Each wheel of a heavy rail door is shrunk onto its axle. This part is the second safeguard: it keeps the wheel from creeping off the end.

From the hub's outer face:
- The hub's bore is 80, with a 1 mm chamfer.
- The axle is 80 in diameter and ends 1 mm inside the face. It has two M12 threads, 22 either side of its centre.
- The screws have heads 7.5 high on lock washers 19.5 across and 2 thick.
- Side thrust from the wheel: 5.7 kN.
- The wheel set rolls out through an opening that leaves 27 mm outside the hub's face, screw heads included.
- It turns with the axle at 3.8 rpm, indoors.
- 48 a year.

A plain disc is enough. At 110 mm diameter it overlaps the hub by a ring 14 mm wide outside the chamfered bore. Because the axle ends 1 mm short, the disc bears on the wheel alone.

Thrust bends it between the screws and that ring, a lever of 41 − 22 = 19 mm. Each screw takes 2.85 kN, so the moment is 54 Nm. Across the disc at a screw hole, 10 mm plate has a modulus of about 1,450 mm³, which gives 37 N/mm² in S235.

Tightening the screws bends it far more, since the disc spans the gap over the axle's end. At its usual full torque an M12 screw of grade 8.8 pulls about 40 kN. That would put about 520 N/mm² in the disc and bend it for good, as S235 yields at 235. So the screws must be tightened to 20 Nm and no more. Each then pulls about 20 / (0.2 × 0.012) = 8.3 kN, which makes 158 Nm and 109 N/mm², and the two together still clamp the disc with nearly three times the thrust.

With washer and head the stack is 19.5 mm high, inside the 27 allowed. The two holes are 13.5 mm. Disc and holes are laser cut in one go, the edges are tumbled, and zinc protects the part without paint under the screw heads.

The model, in FreeCAD:

```python
"""Axle cap."""

import FreeCAD as App
import Part
from FreeCAD import Vector

SIDES = (-1, 1)
CLEARANCE = {4: 4.5, 5: 5.5, 6: 6.6, 8: 9, 10: 11, 12: 13.5, 16: 16.5, 20: 22}
CAP_D = 110
CAP_T = 10
CAP_BOLT = 22


def make_axle_cap():
    cap = Part.makeCylinder(CAP_D / 2, CAP_T)
    holes = [
        Part.makeCylinder(CLEARANCE[12] / 2, CAP_T + 2, Vector(s * CAP_BOLT, 0, -1))
        for s in SIDES
    ]
    return cap.cut(holes)


result = make_axle_cap()
Part.show(result)
```
